- Guides a plate that lifts steel strip in a stamping die. Fourteen a year.
- Datum: the die's deck. The base plate below it is 100 mm thick.
- Guide: bronze bush, 40 mm bore, from the deck to 80 mm below.
- The lifting plate's underside is 215 mm above the deck when up, and has a recess 40 mm across and 5 mm deep for the post. It goes down 117 mm, at up to 0.5 m/s.
- A 10 mm urethane ring under the base plate stops the rise, through a 60 mm washer carried by the post.
- A keeper on the deck, its edge 15.2 mm from the axis, must stop the post from turning, and catch it 3 mm further up should the ring fail.
- Upward pull: about 2 kN. Thin oil film, fine scrap.

Long sliding in a bush wants a hard skin, and a blow at the end of every rise wants a tough core. Case-hardened 16MnCr5 gives both. The post is turned, its flat is milled, and it is hardened and then ground to 39.96 mm, for 0.04 mm of play.

It is 330 mm long: 220 mm above the deck, to the bottom of the recess, and 110 mm below, through plate and urethane ring to the washer.

A flat 15 mm from the axis runs down one side, 0.2 mm clear of the keeper, so the post cannot turn. It ends 3 mm below the deck in a shoulder, which meets the keeper if the ring fails. With the plate down, the flat stands in the bush, and the remaining three quarters of the circle guide.

The top has an M12 thread for the lifting plate and the foot an M16 for the washer. At 2 kN the M12 sees 24 MPa. The foot tapers over 4 mm to enter the bush.

The model, in FreeCAD:

```python
"""Lifter post."""

import FreeCAD as App
import Part
from FreeCAD import Vector

PITCH = {12: 1.75, 16: 2}
TAP_DRILL = {12: 10.2, 16: 14}
ROOT_R = 0.5  # inside corner where the flat meets its shoulder

PLATE_T = 100
PARALLEL_H = 245
DECK = PARALLEL_H + PLATE_T
LIFTER_T = 30
FEED_LEVEL = 590
LIFTER_Z = FEED_LEVEL - LIFTER_T
BUMPER_T = 10
WASHER_T = 12
KEEPER_GAP = 3
WASHER_FIX = (16, 40, WASHER_T)  # size, length, seat
POST_D, POST_PLAY, POST_FLAT, POST_FOOT, POST_SINK = 40, 0.04, 15, PLATE_T + BUMPER_T, 5
POST_BEVEL, POST_LEAD, LIFTER_POST_TOP = 1, (2, 4), LIFTER_Z + POST_SINK - DECK
POST_FIX = (12, 30, 11)


def thread_room(fix, mouth, inward):
    """Threaded two pitches deeper than the screw goes, drilled three pitches deeper again."""
    size, length, seat = fix
    engaged = length - seat
    pitch = PITCH[size]
    thread = Part.makeCylinder(size / 2, engaged + 2 * pitch, mouth, inward)
    drilled = Part.makeCylinder(TAP_DRILL[size] / 2, engaged + 5 * pitch, mouth, inward)
    return thread.fuse(drilled).removeSplitter()


top = LIFTER_POST_TOP
foot = POST_FOOT

r, c, (lead, lead_l) = (POST_D - POST_PLAY) / 2, POST_BEVEL, POST_LEAD

# round post with a lead at the foot and a bevel at the top
post = Part.makeCylinder(r, top - c - (lead_l - foot), Vector(0, 0, lead_l - foot))
post = post.fuse([
    Part.makeCone(r - lead, r, lead_l, Vector(0, 0, -foot)),
    Part.makeCone(r, r - c, c, Vector(0, 0, top - c)),
]).removeSplitter()

# flat for the keeper, with a radius where it meets the ledge
room = Part.makeBox(2 * r, POST_D - POST_FLAT, top + r + KEEPER_GAP, Vector(-r, POST_FLAT, -KEEPER_GAP))
root = [
    e for e in room.Edges
    if abs(e.CenterOfMass.y - POST_FLAT) < 1e-4 and abs(e.CenterOfMass.z + KEEPER_GAP) < 1e-4
]
post = post.cut(room.makeFillet(ROOT_R, root))

# tapped holes in both ends
post = post.cut(thread_room(POST_FIX, Vector(0, 0, top), Vector(0, 0, -1)))
post = post.cut(thread_room(WASHER_FIX, Vector(0, 0, -foot), Vector(0, 0, 1)))

result = post.removeSplitter()
Part.show(result)
```
